A hot iron stands on a painted steel rest and must touch only soft supports. Four of these carry it, on the edges of a window in the rest.

Datum: the corner line where the rest's flat face turns down into a flap.
- Sheet 0.61 mm thick; the flap slopes 57° below the flat, with an outside bend radius of 3 mm.
- A slot 3 mm wide runs down the flap, from 4 to 33 mm below the corner line. The next slot is 6.5 mm away, centre to centre, and must stay open for steam.
- Iron: 2 kg, sole at up to 210 °C, slid on and off across the corner many times a day.
- Load: 5 N each, 10 N if the iron rocks on two.
- Pushed in by hand after painting, without tools or glue.
- 400,000 a year.

At 210 °C under a sliding sole, silicone is the natural rubber-like choice. It is compression moulded, parted on the pad's middle plane.

The pad wraps the corner: 8 mm on the flat and 19 mm down the flap, 3 mm thick, so an iron that is slid on or set down crooked still meets silicone. Its inside follows the sheet's 3 mm radius. At 6.5 mm wide it covers the upper part of its own slot and leaves the next one open. The exposed edges are rounded by 1.2 mm.

A stud on the flap side holds it. The neck is 3 x 11 mm and as long as the sheet is thick. The head behind it is 5 mm wide and 1.5 mm thick, so it catches 1 mm on each side of the slot. That is little enough to squeeze through by hand. In the mould the head is no undercut, as the parting plane runs through the middle of the stud. The neck's upper end sits 1 mm below the end of the slot.

CAD program (CadQuery, mm):

```python
"""Rest pad. Lies over the window's edge, with the flap running down toward -y; its stud buttons into a slot."""

import math
import cadquery as cq

REST_T = 0.61
REST_R = 3
FLAP_SLOPE = 57  # steep enough for a side punch to pierce the slots
SLOT_W = 3
PAD_W, PAD_T, PAD_FLAT, PAD_SLOPE = 6.5, 3, 8, 19
STUD_FROM, STUD_TO, STUD_W, STUD_T = 5, 16, 5, 1.5


def sin(degrees):
    return math.sin(math.radians(degrees))


def cos(degrees):
    return math.cos(math.radians(degrees))


def tan(degrees):
    return math.tan(math.radians(degrees))


on_flap = cq.Plane(origin=(0, 0, 0), xDir=(-1, 0, 0), normal=(0, -sin(FLAP_SLOPE), cos(FLAP_SLOPE)))
toe, toe_top = (on_flap.toWorldCoords((0, PAD_SLOPE, z)).toTuple()[1:] for z in (0, PAD_T))
end_top = (PAD_FLAT, PAD_T)
bend_top = (-PAD_T * tan(FLAP_SLOPE / 2), PAD_T)
bend = (0, 0)

pad = (
    cq.Workplane("YZ")
    .workplane(offset=-PAD_W / 2)
    .polyline([(PAD_FLAT, 0), end_top, bend_top, toe_top, toe, bend])
    .close()
    .extrude(PAD_W)
)
for corner, radius in ((end_top, 2.5), (bend_top, REST_R + PAD_T), (toe_top, 2.5), (bend, REST_R)):
    pad = pad.edges("|X").edges(cq.selectors.NearestToPointSelector((0, *corner))).fillet(radius)

# round the sides, except along the underside
pad = (
    pad.faces("|X")
    .edges()
    .filter(lambda e: e.Center().z > min(e.Center().y, 0) * tan(FLAP_SLOPE) + 0.1)
    .fillet(1.2)
)

for width, start, depth in ((SLOT_W, 0, REST_T), (STUD_W, -REST_T, STUD_T)):
    pad = pad.union(
        cq.Workplane(on_flap)
        .workplane(offset=start)
        .center(0, (STUD_FROM + STUD_TO) / 2)
        .slot2D(STUD_TO - STUD_FROM - SLOT_W + width, width, 90)
        .extrude(-depth)
    )

result = pad
```
